The fixed core of a drone motor carries the wound stator outside and the rotor's two bearings inside; 1,600 are needed a year. With z = 0 on the arm's top face, four M4 screws come up on a 30 mm circle and reach 6 mm in, the stator with a 19 mm bore sits from z = 11 to 29, and the 6 x 15 x 5 mm bearings sit at z = 2 to 7 and 25 to 30. The rotor lifts with 63 N on the lower bearing's outer ring, the motor's torque peaks at 1.6 N m, and three wires 3.4 mm thick leave side by side along the arm between the screws, where cooling air also enters.

Lift decides how the bearings sit. Each is pressed into a 14.99 mm seat from its own end, against a step with a 13 mm bore, so the lower outer ring pushes up on solid metal.

The tube between stator and bearings has little room. At 18.96 mm outside it slips into the stator with a thin glue line and leaves a wall of 2 mm round the seats. A 22 mm hub below it gives the stator a shoulder at z = 11.

I turn it from 7075-T6 bar and then mill the foot to a cross of four legs, each 10 mm wide and 6 mm thick. The gaps between legs pass the wires and the air. The M4 threads use the full 6 mm, and the strong alloy suits them. The part is anodised.

The model, in build123d:

```python
"""Motor base."""

import math
from build123d import *

FOOT_D, FOOT_T, FOOT_PCD, FOOT_LEG, FOOT_HUB, FOOT_BLEND = 39, 6, 30, 10, 22, 11  # four M4 on a 30 circle
BEARING_W = 5
BEARING_STEP = 13
BEARING_SEAT = 14.99
LOWER_BEARING, TUBE_TOP, TUBE_D, LEAD_IN = 2, 30, 18.96, 0.3
STATOR_Z = 11


def polar(radius, angle):
    return radius * math.cos(math.radians(angle)), radius * math.sin(math.radians(angle))


def outline(corners):
    """A face through corners (x, y, radius), each rounded to its radius."""
    points, turns = [Vector(x, y) for x, y, _ in corners], []
    for k, (_, _, radius) in enumerate(corners):
        here = points[k]
        back, ahead = (points[k - 1] - here).normalized(), (points[(k + 1) % len(points)] - here).normalized()
        half = math.acos(max(-1, back.dot(ahead))) / 2
        run = radius / math.tan(half)
        crown = here + (back + ahead).normalized() * (radius / math.sin(half) - radius) if radius else None
        turns.append((here + back * run, crown, here + ahead * run))
    edges = []
    for (start, crown, end), following in zip(turns, turns[1:] + turns[:1]):
        if crown is not None:
            edges.append(Edge.make_three_point_arc(start, crown, end))
        edges.append(Edge.make_line(end, following[0]))
    face = Face(Wire(edges))
    return face if face.normal_at().Z > 0 else -face


def profile(points):
    """A half section (radius, height) to revolve about z."""
    return Plane.XZ * outline([(*point, 0)[:3] for point in points])


FOOT_SCREWS = [polar(FOOT_PCD / 2, 45 + 90 * k) for k in range(4)]

seat, step, tube, hub = BEARING_SEAT / 2, BEARING_STEP / 2, TUBE_D / 2, FOOT_HUB / 2
lower, upper = LOWER_BEARING + BEARING_W, TUBE_TOP - BEARING_W
with BuildPart() as base:
    with BuildSketch():
        leg = [(FOOT_D, -FOOT_LEG / 2, 0), (FOOT_D, FOOT_LEG / 2, 0), (FOOT_LEG / 2, FOOT_LEG / 2, FOOT_BLEND)]
        add(outline([(*polar(math.hypot(x, y), math.degrees(math.atan2(y, x)) + 45 + 90 * k), radius) for k in range(4) for x, y, radius in leg]))
        Circle(FOOT_D / 2, mode=Mode.INTERSECT)
    extrude(amount=FOOT_T)
    revolve(profile([(0, FOOT_T), (hub, FOOT_T), (hub, STATOR_Z), (tube, STATOR_Z), (tube, TUBE_TOP - LEAD_IN), (tube - LEAD_IN, TUBE_TOP), (0, TUBE_TOP)]))
    revolve(profile([(0, 0), (seat + LEAD_IN, 0), (seat, LEAD_IN), (seat, lower), (step, lower), (step, upper), (seat, upper),
                     (seat, TUBE_TOP - LEAD_IN), (seat + LEAD_IN, TUBE_TOP), (0, TUBE_TOP)]), mode=Mode.SUBTRACT)
    with Locations(*FOOT_SCREWS):
        Hole(4 / 2)

result = base.part
```
